Plain bearing for the lifting linkage of a tilting furnace. Each furnace has six, so 360 are needed a year.

- Housings: bores of 32, in two forks 35 thick and in both ends of two links 30 thick.
- Pin: hardened and chromed, 24.94 in diameter. It should run with about 0.06 of play.
- On each side of the housing stands a steel face; the two faces are 36 apart. The links themselves mustn't rub on them.
- Grease comes out of the pin through a 4 mm hole, halfway between these faces.
- Load: up to 13 kN in the forks, where the cylinder's 11.9 kN and the link's 3.3 kN add up at 81° to each other.
- Motion: slow swings of up to 104°, at the fastest in 20 s up and 12.5 s down.
- Foundry dust and 40 °C; greased weekly.

High load, slow swinging and dust call for a greased bronze bush on the hard pin. CuSn12 is turned from cast tube; outside, bore and groove are cut in one chucking, so they run true to each other.

The length is 35 mm for both housings. Between faces 36 mm apart that leaves 0.5 mm a side. In the 30 mm links the bush stands out 2.5 mm at each end, so bronze and not the link meets the steel faces.

The outside is 32.06 mm, a press fit of 0.06 in the 32 mm bore. I expect pressing to close the bore by 0.05, and so turn it to 25.05. It then ends at 25.00 and gives the pin its 0.06 of play without reaming. A slim chamfer, 0.5 x 1.5 mm, starts the bush straight.

A groove 4.15 wide and 1 deep runs round the middle of the bore, where the pin's grease hole ends, and feeds the whole circumference. On the 30 mm of bore that still bear, 13 kN gives 13,000 / (25 x 30) = 17 MPa.

CAD program (OpenSCAD, mm):

```openscad
// Pivot bush. Bored over size, so that it has the pin's running play once it is pressed in.

$fn = 96;

GREASE_GROOVE = [4.15, 1];
PIN_D = 25;
BUSH_D = 32;
BUSH_L = 35;
BUSH_PRESS = 0.06;
BUSH_CLOSE_IN = 0.05;

// Corners [radius, z] down a chamfered bore with a grease groove in its middle.
function greased_bore(diameter, start, end) =
    let (
        r = diameter / 2,
        middle = (start + end) / 2,
        low = middle - GREASE_GROOVE[0] / 2,
        high = middle + GREASE_GROOVE[0] / 2
    )
    [
        [r + 0.5, end],
        [r, end - 0.5],
        [r, high],
        [r + GREASE_GROOVE[1], high],
        [r + GREASE_GROOVE[1], low],
        [r, low],
        [r, start + 0.5],
        [r + 0.5, start]
    ];

// Revolves corners [radius, z] about z.
module turned(profile) {
    rotate_extrude()
        polygon(profile);
}

r = (BUSH_D + BUSH_PRESS) / 2;
half = BUSH_L / 2;

turned(concat(
    [[r - 0.5, -half], [r, 1.5 - half], [r, half]],
    greased_bore(PIN_D + BUSH_CLOSE_IN, -half, half)
));
```
